The upper half of the middle fairing is open for design: a half-round skin on a flooded underwater vehicle, 140 mm in outer radius, one a year.

Stations run aft from the fore frame's middle; the next frame is at 975. Each frame has a rib 10 wide and 138 in radius. A steel band 25 wide and 2 thick lies over the rib and over the skin's end, flush with the hull. The lower half meets it at the axis plane.

On port, a switch recess with a rim 94 long reaches 32 above that plane, centred at 515. A modem's two straps are screwed down with M3 at 640 and 735, 24° each side of the crown. Its cable passes at 585 on the crown, through a rubber grommet that fits an 18 mm hole in a 4 mm wall.

It is fitted at 20 °C and may reach 40 °C on deck. Trapped air must get out when it dives. Foam floats bonded inside fill the cover out to the skin, but for an air way 4 deep and 65 wide along the crown.

Water stands on both sides, so the skin only has to keep its shape. A 4 mm ASA sheet, formed over one simple half-round form and painted, does that at a cost one vehicle can bear. It also suits the grommet.

Both ends step down on a 20° slope to a land of 138 radius, routed to 3 mm, where the band holds it flush. The skin is 963.5 long. From 20 to 40 °C it grows about 1.4 mm more than an aluminium frame, so I leave 1 mm beside the fore rib and 0.5 beside the aft one.

The lower edge stops 0.2 above the axis plane. The port notch clears the recess rim by 0.2 all round, so the rim also keeps the cover from creeping along the hull.

Four holes take threaded inserts for the straps, and one of 18 takes the grommet. Of the thirteen vents of 2.5 mm, the six along the crown let the air out; the other seven open against foam. Five of the six lie between stations 40 and 450 and serve while the vehicle lies level. With them alone, nose down the air in the 500 mm or so behind them would stay trapped, so the sixth is at station 950, 20 mm from the aft end and just ahead of its slope.

CAD program (build123d, mm):

```python
"""Main cover.

x runs aft from the tip of the vehicle's dome, so the fore frame's middle is at x = 885. z is up from the hull's axis, and port is -y.
"""

import functools
import math
from collections import namedtuple
from build123d import *

HULL_R = 140
NOSE_X, NOSE_R, BODY_FROM = 42, 64, 600  # the bow's curve
BODY_TO = 1930
CONE_X = 2680
CONE_R = 56
FULLNESS = 2.5  # exponent of both curves
SHELL = 4
LAND_T = 3  # the shells' ends are routed to this wall where they lie under the bands
SEAM = 0.4  # between a shell and its cover
JOGGLE = 20  # slope down to the lands under the bands
WINDOW_X, WINDOW_L, WINDOW_Z, WINDOW_R, WINDOW_RIM = 1400, 90, (-8, 30), 5, 2  # switch recess, port side: its rim keys both main shells at their middle
FRAME_X = (278, 422, 885, 1860, 2370)
BAND_R = (121, 135.5, 140, 140, 118)  # bands are cylinders on the tapers too
BAND_W = 25
BAND_T = 2
END_GAPS = (0.5, 0.5, 1, 0.5, 0.5)  # beside each frame's rib and band: the shells are fitted at 20 C and have room to 40 C
RIB_W = 10
MODEM_STRAP_X = (1525, 1620)
MODEM_FOOT = 24
MODEM_CABLE_X = 1470
VENT_D = 2.5  # station and angle from the crown of each vent hole:
MAIN_VENTS = [*((x, 0) for x in (925, 962, 1000, 1230, 1335, 1835)), *((x, 33) for x in (1140, 1165, 1190)), *((x, -40) for x in (1155, 1200, 1245, 1290))]  # the crown's last one frees the air aft when the nose is down
GROMMET_D = 18  # cables pass the covers with their plugs on
Drill = namedtuple("Drill", "at along d depth thread reach pitch sink bore", defaults=(0, 0, 0, 0, None))


def plain(d, at, along, depth):
    return Drill(Vector(at), Vector(along), d, depth)


def socket(m, at, along, depth):
    """The hole for a heat-set insert M<m>, with room behind it for the screw's tip."""
    return plain(m + 1, at, along, depth)


def drill(holes):
    """Cuts the holes out of the piece that is being built."""
    tools = []
    for h in holes:
        r = h.d / 2
        if h.thread:
            mouth = [(h.thread / 2, 0), (h.thread / 2, h.reach), (r, h.reach)]
        elif h.sink:
            mouth = [(h.sink / 2, 0), (r, h.sink / 2 - r)]
        elif h.bore:
            mouth = [(h.bore[0] / 2, 0), (h.bore[0] / 2, h.bore[1]), (r, h.bore[1])]
        else:
            mouth = [(r, 0)]
        shank = [(r, h.depth)] if h.depth > mouth[-1][1] else []
        half = Wire.make_polygon([(x, 0, z) for x, z in [(0, 0), *mouth, *shank, (0, h.depth + 0.6 * r)]])
        tools.append(Solid.revolve(Face(half), 360, Axis.Z).moved(Plane(h.at, z_dir=h.along).location))
    add(tools, mode=Mode.SUBTRACT)


def hull_r(x):
    if x < BODY_FROM:
        return HULL_R - (HULL_R - NOSE_R) * ((BODY_FROM - x) / (BODY_FROM - NOSE_X)) ** FULLNESS
    return HULL_R - (HULL_R - CONE_R) * (max(x - BODY_TO, 0) / (CONE_X - BODY_TO)) ** FULLNESS


def hull_line(start, end, inset=0):
    """Edges along the hull in the plane z = 0, so far under its skin."""
    cuts = [start, *(x for x in (BODY_FROM, BODY_TO) if start < x < end), end]
    under = lambda x: Vector(x, hull_r(x) - inset * math.hypot(1, hull_r(x + 0.5) - hull_r(x - 0.5)))
    return [Edge.make_line(under(a), under(b)) if BODY_FROM <= a < BODY_TO else Edge.make_spline([under(a + (b - a) * k / 8) for k in range(9)]) for a, b in zip(cuts, cuts[1:])]


def seat_r(k):
    """Radius of a frame's rib, and of the shells' lands, under band k."""
    return BAND_R[k] - BAND_T


def land(k, side):
    """Station at which a shell ends against the rib of frame k."""
    return FRAME_X[k] + side * (RIB_W / 2 + END_GAPS[k])


def rebate(k, side):
    """Station at which a shell's land ends beside band k."""
    return FRAME_X[k] + side * (BAND_W / 2 + END_GAPS[k])


def shell_lines(k):
    """Inner and outer line of the shell between frames k and k + 1, with a joggle and a routed land under each band."""
    a, b, ra, rb = land(k, 1), land(k + 1, -1), seat_r(k), seat_r(k + 1)
    edge_a, edge_b, step = rebate(k, 1), rebate(k + 1, -1), SHELL - LAND_T
    run, shift = 1 / math.tan(math.radians(JOGGLE)), SHELL * math.tan(math.radians(JOGGLE / 2))
    top_a, top_b = edge_a + run * (hull_r(edge_a) - ra - step), edge_b - run * (hull_r(edge_b) - rb - step)
    inside, outside = hull_line(top_a + shift, top_b - shift, SHELL), hull_line(top_a, top_b)
    with BuildLine() as inner:
        Polyline((a, ra - LAND_T), (edge_a + shift, ra - LAND_T), inside[0] @ 0)
        add(inside)
        Polyline(inside[-1] @ 1, (edge_b - shift, rb - LAND_T), (b, rb - LAND_T))
    with BuildLine() as outer:
        Polyline((a, ra - LAND_T), (a, ra), (edge_a, ra), (edge_a, ra + step), outside[0] @ 0)
        add(outside)
        Polyline(outside[-1] @ 1, (edge_b, rb + step), (edge_b, rb), (b, rb), (b, rb - LAND_T))
    return inner.edges(), outer.edges()


@functools.cache
def shell(k):
    """The upper half between frames k and k + 1. Lower shells are built the same way up."""
    inner, outer = shell_lines(k)
    with BuildPart() as half:
        revolve(Face(Wire([*inner, *outer])), Axis.X, 180)
        split(bisect_by=Plane.XY.offset(SEAM / 2))
    return half.part


def on_skin(x, angle, lift=0):
    """A point on the hull's back at an angle from the crown, and the way inward."""
    out = Vector(0, math.sin(math.radians(angle)), math.cos(math.radians(angle)))
    return out * (hull_r(x) + lift) + (x, 0, 0), -out


def vents(places, wall=SHELL):
    return [plain(VENT_D, *on_skin(x, angle, 0.5), wall + 2) for x, angle in places]


MODEM_SOCKETS = [socket(3, *on_skin(x, s * MODEM_FOOT), SHELL + 0.5) for x in MODEM_STRAP_X for s in (-1, 1)]
MAIN_COVER_HOLES = [*MODEM_SOCKETS, plain(GROMMET_D, *on_skin(MODEM_CABLE_X, 0), SHELL + 1), *vents(MAIN_VENTS)]


def switch_notch(z, inset=0):
    """The part of the switch recess that reaches from the seam to z, with its rim; mirrored about the seam."""
    grow = WINDOW_RIM + 0.2 - inset
    with BuildSketch() as notch:
        RectangleRounded(WINDOW_L + 2 * grow, 2 * (abs(z) + grow), max(WINDOW_R + grow, 4.1))
    return notch.sketch


with BuildPart() as cover:
    add(shell(2))
    with BuildSketch(Plane.XZ):
        with Locations((WINDOW_X, 0)):
            add(switch_notch(WINDOW_Z[1]))
    extrude(amount=HULL_R + 1, mode=Mode.SUBTRACT)
    drill(MAIN_COVER_HOLES)

result = cover.part
```
